- Closes a service opening in the underside of a robot's base plate. Behind it lie motor plugs and fuses.
- The opening is 132 × 54 mm; its centre is the datum.
- A fuse window of 18 × 30 mm, centred 82 mm to one side and 11 mm forward, must be covered too.
- The base plate has M4 threads at ±70 mm across and ±33 mm lengthwise.
- Cooling air for the electronics enters here, but fingers must not. The fuse window should stay shut to splashes.
- Below the plate there are 5 mm down to the lowest edge of the robot's skirt. Nothing may hang lower, screw heads included.
- Mopped indoor floors. It comes off whenever a wheel motor is changed.
- One per robot, 1,000 a year.

With 5 mm of room and M4 button heads 2.2 mm high, the sheet can be 2 mm thick: 4.2 mm in all. It carries no load, so flat 5052 aluminium is enough. It doesn't rust from mop water and needs no coating, only tumbled edges.

One plate of 200 × 80 mm covers both the opening and the fuse window. It is symmetrical, so the mechanic can fit it either way round.

Air enters through 13 slots, each 40 × 4 mm, at 10 mm pitch. Together they open 13 × 157 = 2,040 mm². They span 124 mm and lie wholly under the opening, so the sheet over the fuses stays closed. A 4 mm slot keeps fingers out.

The four holes are 4.5 mm, for M4 screws with some play.

The model, in CadQuery:

```python
"""Hatch cover. Closes the base plate's hatch, and lets the cooling air in."""

import cadquery as cq

CLEAR = {3: 3.4, 4: 4.5, 5: 5.5, 6: 6.6}  # ISO 273 medium
HATCH = (132, 54)
COVER = (200, 80)
COVER_T = 2
COVER_PITCH = (140, 66)


cover = (
    cq.Workplane("XY")
    .box(*COVER, COVER_T, centered=(True, True, False))
    .edges("|Z")
    .fillet(8)
)
cover = (
    cover.cut(
        cq.Workplane("XY")
        .rarray(*COVER_PITCH, 2, 2)
        .circle(CLEAR[4] / 2)
        .extrude(COVER_T)
    )
    .cut(
        cq.Workplane("XY")
        .rarray(10, 1, 13, 1)
        .slot2D(HATCH[1] - 14, 4, 90)
        .extrude(COVER_T)
    )
)

result = cover
```
